- What it does: takes the motor's drive in a small servo and passes it to a steel pinion on the same axis.
- Motor pinion: 9 teeth, module 0.3, 20 degrees, shift +0.4, axis 9.0 mm away; reduction 5.67 : 1.
- Own pinion: comes from above with ten stub teeth, 3.06 mm across. Its shoulder stops 1.3 mm above the deck.
- Room, from the deck: a bush flange 4 mm across rises to 0.3; a fixed post overhangs the rim at 1.7; a fixed boss stands 8.1 mm from the axis.
- Load 0.037 N m at stall; 3,440 rpm; grease, dry indoor air.
- Yearly need: 50,000.

The reduction asks for 51 teeth. With a shift of -0.4 they suit the pinion at 9.0 mm and come to 15.7 mm across, which stays 0.27 mm off the fixed boss.

The load is small: 0.037 / 0.00765 = 5 N at the teeth. A thickness of 0.8 mm is ample and leaves 0.4 mm under the post. A disc that thin is better blanked from strip than parted off a 16 mm bar, where much of the metal would become chips. Stainless 304 strip needs no plating, which would build up on such fine teeth. The blank is then reamed and hobbed.

The bore is a plain 3.0 mm hole, so the pinion's stub teeth bite in by 0.03 mm a side and carry the torque without a key. Its upper edge is chamfered by 0.1 to start them.

The model, in CadQuery:

```python
"""First wheel. z = 0 is its underside, 0.5 mm above the deck."""

import math
import cadquery as cq


class Gear:
    def __init__(self, module, teeth, shift, pressure_angle, thinned, topped=0):  # thinned: for backlash; topped: off the diameter, for a land
        self.module = module
        self.teeth = teeth
        self.shift = shift
        self.pressure_angle = pressure_angle
        self.thinned = thinned
        self.topped = topped


FIRST_WHEEL = Gear(0.3, 51, -0.4, 20, 0.03)
EDGE = 0.1
FIRST_T = 0.8
FIRST_BORE = 3


def polar(radius, degrees):
    return radius * math.cos(math.radians(degrees)), radius * math.sin(math.radians(degrees))


def tip_d(gear):
    return gear.module * (gear.teeth + 2 + 2 * gear.shift) - gear.topped


def tooth_gaps(gear, thickness):
    """All gaps of an involute gear that has a tooth on +X."""
    alpha = math.radians(gear.pressure_angle)
    pitch_r = gear.module * gear.teeth / 2
    base_r, root_r = pitch_r * math.cos(alpha), pitch_r - (1.25 - gear.shift) * gear.module
    start_r, end_r = max(base_r, root_r), tip_d(gear) / 2 + 0.05
    middle = 180 / gear.teeth

    def flank(radius, side):
        roll = math.acos(min(1, base_r / radius))
        tooth = (math.pi / 2 + 2 * gear.shift * math.tan(alpha) - gear.thinned / gear.module) / gear.teeth
        tooth += math.tan(alpha) - alpha - math.tan(roll) + roll
        return polar(radius, middle + side * (middle - math.degrees(tooth)))

    radii = [start_r + (end_r - start_r) * k / 4 for k in range(5)]
    outline = (
        cq.Workplane("XY")
        .moveTo(*flank(start_r, 1))
        .spline([flank(r, 1) for r in radii[1:]], includeCurrent=True)
        .lineTo(*polar(end_r + gear.module, middle))
        .lineTo(*flank(end_r, -1))
        .spline([flank(r, -1) for r in radii[-2::-1]], includeCurrent=True)
    )
    if root_r < base_r:
        outline = outline.lineTo(*flank(root_r, -1)).lineTo(*flank(root_r, 1))
    gap = outline.close().extrude(thickness).val()
    return cq.Workplane("XY").polarArray(0, 0, 360, gear.teeth).eachpoint(lambda loc: gap.moved(loc))


wheel = (
    cq.Workplane("XY")
    .circle(tip_d(FIRST_WHEEL) / 2)
    .extrude(FIRST_T)
    .faces(">Z")
    .workplane()
    .cskHole(FIRST_BORE, FIRST_BORE + 2 * EDGE, 90)
    .cut(tooth_gaps(FIRST_WHEEL, FIRST_T))
)

result = wheel
```
